A turn button holds down each end of a cargo box's lid, and this base carries it on the box's 2.1 mm polyethylene top. Taking the pivot as datum, the lid's edge is 15 mm inboard with its upper face 5 mm above the box top, and the box's rounded edge begins 15 mm outboard. The button sweeps a quarter turn just above the lid and turns on a 5 mm shoulder screw with an M4 thread 8 mm long; its underside is made for a 3 mm stop pin 6 mm outboard and an M4 ball plunger, 9 mm long, 6 mm inboard. If the box is tipped over, 5 kg of cargo puts 25 N on each button, up to 29 mm from the pivot; the box top may be drilled, and the need is 120 a year.

The button has to pass from base to lid without a step, so the base is 5 mm thick and lies level with the lid.

Polyethylene is too soft for the pivot's thread, the plunger and a pressed pin. I saw the base from 6061 flat bar, 20 × 38 mm, and drill it. It gets M4 threads for pivot and plunger and a 3 mm hole for the pin. The 20 mm width fits between lid and box edge. The pivot's thread and the plunger stand about 3 and 4 mm out below the base, so the box top needs a slot under them, 6 mm wide and 12 mm long, with its middle 3 mm inboard of the pivot.

Two M3 screws hold it, 14 mm either side of the pivot. Their heads are countersunk because the button sweeps over one of them.

With 25 N at 29 mm, the base pries about its outer edge, 10 mm from the screws: 25 × 39 / 10 = 98 N, or 49 N a screw, which nuts under the box top can take.

CAD program (OpenSCAD, mm):

```openscad
// Catch base. It carries the catch's pivot, detent and stop pin, and is bolted on, over sealant, while the box is open.

$fn = 96;

CLEAR = 3.4;
SUNK_HEAD_D = 6.72;  // the head of an ISO 10642 M3
PIN_D = 3;  // ISO 8752 spring pin, 3.3 across before it is driven in
CAM_PIN = 6;
LID = [386, 192, 2];
COAMING_H = 3;
CATCH_BASE = [20, 38, COAMING_H + LID[2]];
CATCH_BASE_PITCH = 28;
eps = 0.01;

// Through hole, down from z = 0
module hole(r) {
    translate([0, 0, -CATCH_BASE[2] - eps])
        cylinder(r = r, h = CATCH_BASE[2] + 2 * eps);
}

// Through hole with a 90 degree countersink at z = 0
module countersunk_hole(d, head_d) {
    sink = (head_d - d) / 2;
    hole(d / 2);
    translate([0, 0, -sink])
        cylinder(r1 = d / 2, r2 = head_d / 2 + eps, h = sink + eps);
}

difference() {
    translate([-CATCH_BASE[0] / 2, -CATCH_BASE[1] / 2, -CATCH_BASE[2]])
        cube(CATCH_BASE);
    for (x = [0, -CAM_PIN])
        translate([x, 0, 0]) hole(2);
    translate([CAM_PIN, 0, 0]) hole(PIN_D / 2);
    for (y = [-1, 1] * CATCH_BASE_PITCH / 2)
        translate([0, y, 0]) countersunk_hole(CLEAR, SUNK_HEAD_D);
}
```
